- Inner side wall of a tracked robot's hull. Each robot has two, the second turned half round; 1,000 a year.
- Datum: midway between the axles, at their height; mm.
- At -168: gear motor, 13.8 pilot, four M4 on a 16 square, 10 N m peak. At +168: flanged bearing 22 x 7, 400 N.
- Floor top at -21, deck underside at +63, with tab holes 7.8 x 6.7 at ±43.5, ±127. End plates at ±193, the same hole at height -7.
- Electrical units on 32 squares, centred at -64, 0, +32 or +64, height 18; 4 mm thread-forming screws.
- Leads must pass through anywhere along the wall.
- Cable strip 3.2 thick at +20, tabs 8 wide at ±48, ±182.
- M4 locknuts (7 across flats) behind the end plates, at heights 5 and 37, overlap this wall's ends.
- Switch mount, 21 x 3.2, in the top edge at -63.5.

Because the second plate is the first one turned half round, each needs a motor seat at one end and a bearing seat at the other. I rout it from 6 mm ABS: one drawing, one spare.

The motor end has a 14 mm hole for the pilot and four 4.1 mm holes. The bearing end has a 21.92 mm press seat; 400 N on the 22 x 4.8 mm that bear between the chamfers is 3.8 MPa.

The units' squares overlap into one grid of 32 mm columns, so twelve 3.3 mm pilot holes serve every arrangement. Eleven windows of 16 x 12 mm sit at the same pitch, midway between those columns, and a lead finds a way through near any unit.

Only four towers reach the deck, each ending in a split tab. Between them the edge drops to +46, which saves weight. The ends are notched 8 mm deep and 7.4 mm high, so that the locknuts fit.

The part in CadQuery (millimetres):

```python
"""Inner plate. Motor seat at one end, bearing seat at the other."""

import cadquery as cq

PITCH = 24
STRAIGHT_LINKS = 14
AXLE_Y = STRAIGHT_LINKS * PITCH / 2
PLATE = 6
THIN = 3.2
FLOOR = -21  # top of the bottom plate; air passes between it and the motors
WALL_H = 84
CEILING = FLOOR + WALL_H
MID = FLOOR + WALL_H / 2
END_Y = 196
END_BACK = END_Y - PLATE / 2
SIDE_TAB_Y = (-127, -43.5, 43.5, 127)
CORNER_TAB_Z = (MID - 28, MID + 28)
INNER_TOP = 46  # between the towers that reach the deck
NUT_NOTCH = (8, 7.4)  # depth and height, in this plate's ends: room for the locknuts behind the end plates
CABLE_WINDOW, CABLE_WINDOW_Z, CABLE_WINDOWS = (16, 12), 29.5, 11
STRIP_Z, STRIP_TAB_Y, STRIP_TAB = 20, (-182, -48, 48, 182), 8
PLAY = 0.1  # a side, between two routed edges
THIN_PLAY = 0.2
ROUTED_R = 1.6  # inside corners and the reliefs beside tabs, for a 3 mm cutter
TAB_W, TAB_H = 7.6, 5.6  # they end below the face of the thinnest sheet
SLIT_W, SLIT_DEPTH = 3.2, 7.5
PORT_D, PORT_HOLE, SMALL_SQUARE, LARGE_SQUARE = 14, 4.1, 16, 32
SWITCH_Y = -63.5
MOUNT_TAB = 21
BEARING_SEAT = 21.92  # a press fit in ABS
M4_PILOT = 3.3
RECEIVER_Y = -64
CONTROLLER_Y = (64, 0)
UNIT_Z = 18  # height of the electrical units' centres
SIGNS = (-1, 1)


def split_tabs(part, places):
    """A pair of prongs at each place, pointing along its y, with a relief at each root so that the shoulder seats."""
    half, lead = TAB_W / 2, 0.5
    tab = (
        cq.Workplane("XY")
        .polyline([(-half, 0), (half, 0), (half, TAB_H - lead), (half - lead, TAB_H), (lead - half, TAB_H), (-half, TAB_H - lead)])
        .close()
        .extrude(PLATE)
    )
    reliefs = cq.Workplane("XY").pushPoints([(s * (half + ROUTED_R), 0) for s in SIGNS]).circle(ROUTED_R).extrude(PLATE)
    slit = cq.Workplane("XY").slot2D(2 * SLIT_DEPTH, SLIT_W, 90).extrude(PLATE)
    for x, y, angle in places:
        place = cq.Location((x, y, 0), (0, 0, 1), angle)
        part = part.cut(reliefs.val().moved(place)).union(tab.val().moved(place)).cut(slit.val().moved(place))
    return part


def holes(part, places, diameter):
    return part.pushPoints(places).circle(diameter / 2).cutBlind(PLATE)


def square(side, x=0, y=0):
    return [(x + i * side / 2, y + j * side / 2) for i in SIGNS for j in SIGNS]


def rounded_blocks(places, width, height, radius):
    return (
        cq.Workplane("XY")
        .pushPoints(places)
        .box(width, height, PLATE, centered=(True, True, False))
        .edges("|Z")
        .fillet(radius)
    )


def switch_notch(part, x):
    """The step in a wall's top edge on which the switch mount lies."""
    half, depth = MOUNT_TAB / 2 + PLAY, THIN + THIN_PLAY
    notch = (
        cq.Workplane("XY", origin=(x, CEILING, 0))
        .moveTo(-half, depth)
        .lineTo(-half, -depth)
        .threePointArc((-half + ROUTED_R, -depth - ROUTED_R), (-half + 2 * ROUTED_R, -depth))
        .lineTo(half - 2 * ROUTED_R, -depth)
        .threePointArc((half - ROUTED_R, -depth - ROUTED_R), (half, -depth))
        .lineTo(half, depth)
        .close()
        .extrude(PLATE)
    )
    return part.cut(notch)


spans = [(y - 9, y + 9) for y in SIDE_TAB_Y]
spans[1] = (SWITCH_Y - MOUNT_TAB / 2 - 5, spans[1][1])
towers = [p for a, b in spans for p in ((a - 10, INNER_TOP), (a, CEILING), (b, CEILING), (b + 10, INNER_TOP))]

plate = (
    cq.Workplane("XY")
    .polyline([(-END_BACK, FLOOR), (-END_BACK, INNER_TOP), *towers, (END_BACK, INNER_TOP), (END_BACK, FLOOR)])
    .close()
    .extrude(PLATE)
    .edges("|Z")
    .filter(lambda e: abs(e.Center().y - INNER_TOP) < 0.01 and abs(e.Center().x) < END_BACK - 1)
    .fillet(3)
)
plate = split_tabs(
    plate,
    [(y, CEILING, 0) for y in SIDE_TAB_Y]
    + [(y, FLOOR, 180) for y in SIDE_TAB_Y]
    + [(s * END_BACK, CORNER_TAB_Z[0], -90 * s) for s in SIGNS],
)
nut_notches = [(s * END_BACK, MID + t * LARGE_SQUARE / 2) for s in SIGNS for t in SIGNS]
plate = plate.cut(rounded_blocks(nut_notches, 2 * NUT_NOTCH[0], NUT_NOTCH[1], ROUTED_R))
plate = switch_notch(plate, SWITCH_Y)
plate = holes(plate, [(-AXLE_Y, 0)], PORT_D)
plate = holes(plate, square(SMALL_SQUARE, -AXLE_Y, 0), PORT_HOLE)
plate = holes(plate, [(AXLE_Y, 0)], BEARING_SEAT)
plate = holes(plate, [p for y in (RECEIVER_Y, *CONTROLLER_Y) for p in square(LARGE_SQUARE, y, UNIT_Z)], M4_PILOT)
windows = [((i - (CABLE_WINDOWS - 1) / 2) * LARGE_SQUARE, CABLE_WINDOW_Z) for i in range(CABLE_WINDOWS)]
plate = plate.cut(rounded_blocks(windows, *CABLE_WINDOW, 2))
plate = (
    plate.pushPoints([(y, STRIP_Z) for y in STRIP_TAB_Y])
    .slot2D(STRIP_TAB + 2 * PLAY + THIN + 2 * THIN_PLAY, THIN + 2 * THIN_PLAY)
    .cutBlind(PLATE)
)

# Chamfers the bearing seat on the side from which the bearing is pushed in.
plate = plate.faces(">Z").edges(cq.selectors.RadiusNthSelector(-1)).chamfer(0.4)

result = plate
```
